In a locking arm, a hardened steel shoe is pushed along a link by a wedge at the elbow. The bush guides that shoe. Measured from the elbow's axis along the link, the shoe is 9 mm in diameter and reaches from 5.3 to 40 mm; it slides less than 1 mm each time the arm is locked. The wedge also pushes it sideways with up to 4.4 kN, close to the elbow end. The aluminium link has room for the bush from 8.5 to 40.5 mm and will be bored to suit. The bush goes in from the link's far end, through a bore of 11 mm. PTFE grease is packed in and sealed. Each robot needs four, so 80 a year.

High side force, tiny slow strokes and grease suit a solid bronze bush. I turn it from phosphor bronze and ream the bore. 

The mean pressure is only 4,400 / (9 x 30) = 16 MPa, but the force enters near the elbow end. There I expect 90 to 135 MPa, an estimate still to be tested. The length of 30 mm uses nearly all the room and keeps the shoe from tilting.

The bore is 9.04 mm, which gives 0.04 mm of play. That is its size in the link: the press would close a finished bore by about 0.02 mm, half the play, so I leave it at 8.9 mm and ream it once the bush is in. The outside is 10.83 mm, a press fit in a 10.8 mm bore, and it still passes the 11 mm entry. The leading end tapers over 0.5 mm to start the press. The other end has a 0.3 mm chamfer inside, where the shoe is slid in.

CAD program (FreeCAD, mm):

```python
"""Rod bush. z = 0 is its leading end, 8.5 mm from the elbow's axis; z runs along the link, away from the elbow."""

import FreeCAD as App
import Part
from FreeCAD import Vector

SHOE_D = 9
ROD_BUSH_D = 10.8
ROD_BUSH_L = 30
SHOE_PLAY = 0.04
LEAD_IN = 0.3


def half_section(*points):
    """Face of a turned piece: (radius, z)."""
    corners = [Vector(r, 0, z) for r, z in points]
    return Part.Face(Part.makePolygon(corners + corners[:1]))


def make_rod_bush():
    r, bore = ROD_BUSH_D / 2 + 0.015, (SHOE_D + SHOE_PLAY) / 2
    section = half_section((bore, 0), (r - 0.2, 0), (r, 0.5), (r, ROD_BUSH_L), (bore + LEAD_IN, ROD_BUSH_L), (bore, ROD_BUSH_L - LEAD_IN))
    return section.revolve(Vector(0, 0, 0), Vector(0, 0, 1), 360)


result = make_rod_bush()
Part.show(result)
```
